- One of two pins on which a forklift's mast hangs in its chassis.
- Datum: outer face of the mast's upright, with the pin pointing outward.
- It is fixed for good in a 10 mm steel pad with a 40.2 mm hole. The pad is then laid flat on the upright, so nothing may stand out of its inner face.
- A bearing block with a 40 mm bore holds the pin from 15 to 60 mm out.
- Load with 1,000 kg on the forks: 7 kN down and 7 kN forward, together about 10 kN, at the block's middle.
- The pin doesn't turn in service; it only lets the mast's lean be set once.
- 400 a year.

With the pad and block given, what remains is how the pin sits in the pad and whether 40 mm is enough. The load acts 37.5 mm out, and the pin is free from 13 mm on. So 10 kN x 24.5 mm bends it, which is 39 MPa on a 40 mm section. Plain S355 carries that easily and welds well to the pad.

A collar, 60 mm in diameter and 3 mm thick, stops against the pad's outer face. It sets how far the pin stands out and gives the outer weld a place. It ends 2 mm short of the block, so it never rubs.

The inner end has a 3 mm chamfer. The second weld fills it and is dressed flush, so the pad lies flat on the upright.

The pin is 61 mm long and comes through the block by 1 mm. Every surface is round, so it is turned in one go.

The model, in build123d:

```python
"""Trunnion."""

from itertools import pairwise
from build123d import *

MAST_X = 310
TRUNNION_D = 40
BLOCK_W = 45
BLOCK_X = 347.5
TRUNNION_COLLAR = (60, 3)
PAD_T = 10


def outline(points, plane=Plane.XY):
    """A closed sketch through (u, v) or (u, v, corner radius)."""
    with BuildSketch() as shape:
        turn = sum(a[0] * b[1] - b[0] * a[1] for a, b in pairwise([*points, points[0]]))
        Polygon(*[p[:2] for p in points[:: 1 if turn > 0 else -1]], align=None)
        for point in points:
            if point[2:]:
                fillet(shape.vertices().sort_by_distance(point[:2])[0], point[2])
    return plane * shape.sketch


def turn(profile):
    """Revolves (radius, z) points about z."""
    revolve(outline(profile, Plane.XZ), Axis.Z)


TRUNNION_L = BLOCK_X + BLOCK_W / 2 - MAST_X + 1

with BuildPart() as pin:
    r, collar, face = TRUNNION_D / 2, TRUNNION_COLLAR[0] / 2, PAD_T + TRUNNION_COLLAR[1]
    turn([(0, 0), (r - 3, 0), (r, 3), (r, PAD_T), (collar, PAD_T), (collar, face - 0.5), (collar - 0.5, face), (r, face), (r, TRUNNION_L - 1), (r - 1, TRUNNION_L), (0, TRUNNION_L)])

result = pin.part
```
